Four 115 V motors on a moving arm plug into one junction box on the arm's side wall. Please design its body; 40 a year.

Origin on the wall; x points into the arm, y to the rear, z up.

- Wall: M4 threads at y = ±88, z = 0. A 1.5 mm rubber gasket goes between, squeezed to 1.2. The wall is flat from z = -13.5 up; below that it bends away under the arm. Its own M4 earth stud stands 9 mm out at y = -5, z = 0.
- Four M12 x 1.5 sockets, facing up, with 7 mm of thread. Their plugs are 15 mm across.
- One supply cable, 7 mm, enters from outside at y = 37 through an M12 gland, whose nut is 18 mm across flats.
- Inside: a crimp 9.5 x 20 mm that joins the neutrals, and 1.9 mm cores that bend at three diameters.
- Room: z from -19 to 40, up to 35 mm out from the wall.

Splashes of sample and rinse water reach it. The box and the sockets' shells must be earthed.

Water and mains meet here, so I want few joints and sure earthing. A block milled from 6061 has one open side, against the arm, and one gasket closes it. Sheet would need welded corners and nuts for the sockets.

The body is 188 x 35 mm and stands 25 mm out from the wall. Its pocket is 164 x 20 mm and leaves 4 mm at the back and 7.5 mm at the top, enough for the sockets' 7 mm of thread. Of the 7.5 mm at the bottom, only 3.5 mm meet flat wall through the gasket; that is still over twice its thickness, and enough against splashes. The sockets' threads stay bare when the box is anodised, so each shell is earthed by screwing it in. A pressed M4 stud at y = 74 takes the box's own earth; its hole, and the pocket's floor for 10 mm across around it, must stay bare too, since anodise insulates.

The sockets stand 42 mm apart, with the gland midway between the last two. Its nut measures 20.8 mm over corners and can't turn in the 20 mm pocket, so one spanner outside is enough. The crimp lies along the pocket, where the cores have length to bend.

The part in CadQuery (millimetres):

```python
"""Socket box. Earthed on its own stud; the sockets' shells are screwed into bare threads in it. The origin is on the arm's wall, in the middle of the gasket."""

import cadquery as cq

CLEAR = {2.5: 2.9, 3: 3.4, 4: 4.5, 5: 5.5}
SEAL_GAP = 1.2
BOX = (25, 188, 35)
BOX_POCKET = (21, 164, 20)
BOX_SCREW_Y, SOCKET_Y, GLAND_Y, BOX_STUD_Y = (-88, 88), (-68, -26, 16, 58), 37, 74

wall = cq.Workplane("YZ")
back = cq.Workplane("YZ", origin=(-BOX[0], 0, 0))
top = cq.Workplane("XY", origin=(-BOX[0] / 2, 0, BOX[2] / 2))

pocket = wall.rect(*BOX_POCKET[1:]).extrude(-BOX_POCKET[0]).edges("|X").fillet(5)
screws = wall.pushPoints([(y, 0) for y in BOX_SCREW_Y]).circle(CLEAR[4] / 2).extrude(-BOX[0])
sockets = top.pushPoints([(0, y) for y in SOCKET_Y]).circle(12 / 2).extrude(-BOX[2] / 2)  # M12 x 1.5
gland = back.center(GLAND_Y, 0).circle(12.4 / 2).extrude(BOX[0] / 2)  # the pocket's walls keep the gland's nut from turning
stud = back.center(BOX_STUD_Y, 0).circle(4 / 2).extrude(BOX[0] / 2)

box = (
    back.rect(*BOX[1:])
    .extrude(BOX[0] - SEAL_GAP)
    .cut(pocket)
    .cut(screws)
    .cut(sockets)
    .cut(gland)
    .cut(stud)
)

result = box
```
